Behind the brush roller of a robot vacuum, fine dust escapes along the floor. A wiping lip has to stop it. Section coordinates: y forward in the driving direction, z up from the floor.

- The lip mounts on a plastic guard, in a rebate open to the front and top: y -0.4 to 3.5, z 6.1 to 7, length 139.5. In front of y 3.5 the guard is open down to the floor.
- The roller turns ahead of it, 36 across its vanes, axis at y 18.5, z 18. It must not touch the lip.
- The lip must reach the floor over the whole mouth. Guard and roller ride on the floor together, so this height holds.
- Hard floors, grit, some damp; 0.3 m/s.
- 60,000 a year.

The section is the same from end to end, so I extrude it in rubber and cut it to 139.1 mm, which leaves 0.2 mm at each end. No mould is needed.

A flat foot, 3.8 mm wide and 0.9 high, fills the rebate and is glued there, flush with the guard's top. From its front edge the lip hangs down, 1.1 mm thick at the root and 0.9 at the tip, thin enough to bend over grit.

It leans back, so that forward drag lays it down: its back runs from the guard's lower edge, y 3.5, z 5, to y 0.6, z -0.5 when free. Leaning forward, 2.3 mm in 4.4 mm of height, it would bring the tip to 3.2 mm from the vanes, but drag would stand it up wherever friction exceeds 2.3 / 4.4 = 0.52, as that of rubber on a dry hard floor often does, and it would then lift the roller. The price is that the tip lies about 7 mm from the vanes, with more dust between them, and that drag stands the lip up while the robot backs. As the lip is 6.2 mm long and the guard's edge 5 mm up, that can lift the roller by up to 1.2 mm.

The 0.5 mm below the floor is overlap: extruded rubber varies by a few tenths of a millimetre, and a lip that ended just at the floor could come out short and let fine dust through beneath it. I take a soft rubber of about 50 Shore A, or 2.5 MPa. At a mean thickness of 1 mm the tip then yields at 3 x 2.5 x 139.1 x 1^3 / 12 / 6.2^3 = 0.36 N/mm. The overlap bends it by 0.5 x 6.2 / 2.9 = 1.1 mm, so it presses on the floor with 0.36 x 1.1 x 6.2 / 2.9 = 0.8 N, and with less when drag helps to bend it, while the roller unit weighs about 2 N. The tip's end rises 0.2 mm to the front, so that it lies about flat once the lip is bent.

The top front corner is cut off. A square corner at y 4.6, z 7 would lie 17.7 mm from the roller's axis, inside the 18 mm that the vanes sweep. A small cut, with its lower end at y 4.6, z 6.3, would clear the vanes by only 0.17 mm, less than extruded rubber and a moulded roller vary, so they could touch. The cut therefore runs from y 4.6, z 5.8 to y 3.6, z 7, which leaves 0.49 mm. That thins the neck over the guard's edge to 0.65 mm, so the lip's back is glued to that edge too. The strip is pushed on from the front, since the lip reaches under the guard.

CAD program (CadQuery, mm):

```python
"""Squeegee."""

import cadquery as cq

ROLLER_X = (-75, 64.5)
GUARD_Z = (5, 7)
MOUTH_Y = (3.5, 33)

SQUEEGEE_FOOT = (-0.3, 6.1)
SQUEEGEE_X = (ROLLER_X[0] + 0.2, ROLLER_X[1] - 0.2)
# Drawn free: the lip leans back, and ends 0.5 mm below the floor, which bends it
SQUEEGEE = [
    (SQUEEGEE_FOOT[0], GUARD_Z[1]),
    SQUEEGEE_FOOT,
    (MOUTH_Y[0], SQUEEGEE_FOOT[1]),
    (MOUTH_Y[0], GUARD_Z[0]),
    (0.6, -0.5),
    (1.7, -0.3),
    (MOUTH_Y[0] + 1.1, 4.7),
    (MOUTH_Y[0] + 1.1, 5.8),
    (MOUTH_Y[0] + 0.1, GUARD_Z[1]),
]

result = (
    cq.Workplane("YZ", origin=(SQUEEGEE_X[0], 0, 0))
    .polyline(SQUEEGEE)
    .close()
    .extrude(SQUEEGEE_X[1] - SQUEEGEE_X[0])
)
```
